Behind the screen of a dash camera, something has to keep the display pressed against the front of its housing, so that it doesn't rattle on the road. The display's back is 47.8 x 34.6 mm and lies 3.6 mm from a circuit board. Seen from the front and measured from the display's centre, its ribbon folds back as far as 11 mm to the left of centre, and the heat vias of a processor sit in the board about 8 mm above centre; both must stay free. The inside can reach 80 °C. 50,000 a year.

A soft block that fills the gap and takes up tolerances does this without any fastening. I choose microcellular polyurethane foam 5 mm thick, in a grade with a low compression set at 80 °C; common polyethylene or EVA foam would go flat in that heat and let the display rattle. In the 3.6 mm gap it is squeezed by 1.4 mm, or 28%, so it still presses if the gap grows by a few tenths.

The pad is 22 x 16 mm, under a quarter of the display's back. That leaves room to set it 4 mm right of centre and 4 mm below, away from the ribbon's fold and the vias.

It is die-cut from adhesive-backed sheet, so it stays on the display while the board is fitted. The outline is a plain rectangle with 2 mm corners, which a steel-rule die cuts cleanly.

CAD program (OpenSCAD, mm):

```openscad
// Display pad.

$fn = 96;

PAD = [22, 16, 5];
PAD_R = 2;

linear_extrude(PAD[2])
    offset(r = PAD_R)
        square([PAD[0] - 2 * PAD_R, PAD[1] - 2 * PAD_R], center = true);
```
